Two arms on a drone dock's roof must swing against each other, and a pair of equal meshing gears, 48 mm apart, links them. Design the gear. It turns on a fixed stainless axle of 11.95 mm that stands on a plate; heights count from that plate, and the axle's head begins at 46.3 mm. Up to two toothed-belt pulleys sit on the gear and turn with it: each has an 18 mm H7 bore and is 15 mm high, with undersides at 11 and 29 mm. The motor gives 1.5 N m at 18 rpm, for a few turns per landing. Rain and dust get in while the roof is open, and nobody greases it. 800 a year.

Equal gears on 48 mm centres need a 48 mm pitch circle; module 1.5 with 32 teeth gives it. The tooth force is 1.5 / 0.024 = 63 N. Over a 9 mm face the root stress is 63 / (9 x 1.5 x 0.365) = 13 MPa, so the teeth are lightly loaded.

Brass runs dry on stainless steel, cuts freely and does not rust. The gear is therefore its own bearing, with a bore reamed to 12 mm over the full 46 mm length. It has 0.3 mm of play under the axle's head.

Gear and pulley seat are one piece. The sleeve above the teeth is 18.03 mm, so the pulleys press on. A 24 mm boss below lifts the teeth 2 mm off the plate.

Blank, sleeve and bore are turned in one chucking, which keeps them concentric. Sleeve and boss are both smaller than the 44.25 mm root circle, so the hob runs through freely. The teeth are cut 0.15 mm thin, for backlash.

CAD program (CadQuery, mm):

```python
"""Stower gear. The plate that it stands on has its face at z = -14 (BED_Z)."""

import math
import cadquery as cq

PLATE_T = 6
LEAD_IN = 0.5
LEAF_T = 2
LEAF_Z = (-22, 6)
BED_Z = LEAF_Z[0] + LEAF_T + PLATE_T
MODULE, TEETH, BACKLASH, GEAR_Z = 1.5, 32, 0.15, (-12, -3)
HUB_D, HUB_SEAT, HUB_BORE, HUB_TOP = 24, 18.03, 12, 32  # the sleeve is 0.03 tight in the pulleys; its knurl is not drawn


def turned(profile):
    """A body of revolution about z from (diameter, z) points."""
    points = [(d / 2, z) for d, z in profile]
    return cq.Workplane("XZ").polyline(points).close().revolve(360, (0, 0), (0, 1))


def involute_teeth(z0, z1):
    """A spur gear of 20 degrees pressure angle, with a tooth on +x."""
    pitch = MODULE * TEETH / 2
    base, tip, root = pitch * math.cos(math.radians(20)), pitch + MODULE, pitch - 1.25 * MODULE

    def involute(r):
        return math.sqrt((r / base) ** 2 - 1) - math.acos(base / r)

    def at(r, k, s):
        """The point at radius r on tooth k: on a flank (s = -1 or 1) or on its middle line (s = 0)."""
        half = (math.pi * MODULE / 2 - BACKLASH) / (2 * pitch) + involute(pitch) - involute(max(r, base))
        angle = s * half + 2 * math.pi * k / TEETH
        return r * math.cos(angle), r * math.sin(angle)

    gear = cq.Workplane("XY", origin=(0, 0, z0)).moveTo(*at(root, 0, -1))
    for k in range(TEETH):
        gear = (
            gear.lineTo(*at(base, k, -1))
            .threePointArc(at(pitch, k, -1), at(tip, k, -1))
            .threePointArc(at(tip, k, 0), at(tip, k, 1))
            .threePointArc(at(pitch, k, 1), at(base, k, 1))
            .lineTo(*at(root, k, 1))
            .threePointArc(at(root, k + 0.5, 0), at(root, k + 1, -1))
        )
    return gear.close().extrude(z1 - z0)


HUB_SLEEVE = [(HUB_SEAT - 2 * LEAD_IN, HUB_TOP), (HUB_SEAT, HUB_TOP - LEAD_IN)]


def hub_profile(shoulder):
    return [(HUB_BORE, HUB_TOP), *HUB_SLEEVE, (HUB_SEAT, shoulder), (HUB_D, shoulder), (HUB_D, BED_Z), (HUB_BORE, BED_Z)]


bore = cq.Workplane("XY", origin=(0, 0, BED_Z)).circle(HUB_BORE / 2).extrude(HUB_TOP - BED_Z)

result = involute_teeth(*GEAR_Z).union(turned(hub_profile(GEAR_Z[1]))).cut(bore)
```
